- End ring of the dry pedestal that carries an underwater arm. The same ring is wanted top and bottom.
- Sits on the end of a stainless steel tube of 83 mm outside diameter and 1.5 mm wall.
- Receives a cover with a 77.9 mm spigot, up to 7 mm long, which carries an O-ring. The cover is 112 mm across, with eight M4 screws on a 100 mm circle.
- The covers hold the arm's bearings, so the seats at both ends must line up.
- Cap screw heads, 7 mm across, may sit on the tube's side.
- Loads: 10 bar of sea pressure, 15 at proof, and 70 N m of tilting when the arm stalls against something.
- 240 a year.

Lining up is the hard requirement, because the ring is welded to its tube and the heat moves it. So the ring is turned with a neck, which puts the weld 12 mm behind the finished face and 5 mm beyond the end of the spigot, and the bore and face are finished once the tube is welded in. The neck is 3 mm thick for welding and 2.5 mm once bored, against the tube's 1.5, to leave metal there. A ring turned straight to 78 mm would have nothing left on it to cut: moved 0.2 mm by the weld, it could only be trued by boring it to 78.4 mm, too wide for the spigot and its O-ring. So the model is the ring as turned for welding, with a 77 mm bore and 0.5 mm more on the face. Both ends are then finished in one clamping, with both rings on the tube.

It is stainless steel 316, like the tube it is welded to. The bore finishes at 78 mm, with a 0.7 mm lead-in so the O-ring isn't cut.

The flange is 112 mm across and 5 mm thick once faced, with eight plain 4.5 mm holes. On the 100 mm circle a screw head clears the neck by 5 mm. Tilting puts 4 × 70/(8 × 0.1) = 350 N on the worst screw, little for M4. Sea pressure presses the cover on, with 4.8 kN at 10 bar, so the screws don't carry it.

The model, in FreeCAD:

```python
"""Pedestal flange, as turned for welding. Its bore and face are finished on the tube."""

import math
import FreeCAD as App
import Part
from FreeCAD import Vector

FLANGE_T = 5
PEDESTAL_D = 83
TABLE_D, TABLE_PCD, TABLE_SCREWS = 112, 100, 8
Z = Vector(0, 0, 1)


def polar(r, a, z=0):
    a = math.radians(a)
    return Vector(r * math.cos(a), r * math.sin(a), z)


def half_section(section):
    points = [Vector(d / 2, 0, z) for d, z in section]
    return Part.Face(Part.makePolygon(points + points[:1]))


def bolt_circle(pcd, count, z, into, d, depth):
    angles = [360 / count * (k + 0.5) for k in range(count)]
    return [Part.makeCylinder(d / 2, depth, polar(pcd / 2, a, z), into) for a in angles]


PEDESTAL_BORE = 78
RIM = 12
# Left on for welding. Both ends are then finished in one clamping: the face to z = 0, the bore to PEDESTAL_BORE with a 0.7 lead-in
BORE_STOCK, FACE_STOCK = 1, 0.5
WELDING_BORE = PEDESTAL_BORE - BORE_STOCK
LOWER_CHAMFER, UPPER_CHAMFER = 0.5, 0.5 + FACE_STOCK

# section: corners (diameter, z)
section = [
    (PEDESTAL_D, -RIM),
    (PEDESTAL_D, -FLANGE_T),
    (TABLE_D - 2 * LOWER_CHAMFER, -FLANGE_T),
    (TABLE_D, -FLANGE_T + LOWER_CHAMFER),
    (TABLE_D, FACE_STOCK - UPPER_CHAMFER),
    (TABLE_D - 2 * UPPER_CHAMFER, FACE_STOCK),
    (WELDING_BORE, FACE_STOCK),
    (WELDING_BORE, -RIM),
]
holes = bolt_circle(TABLE_PCD, TABLE_SCREWS, FACE_STOCK, -Z, 4.5, FLANGE_T + FACE_STOCK)

part = half_section(section).revolve(Vector(0, 0, 0), Z, 360)
result = part.cut(holes)
Part.show(result)
```
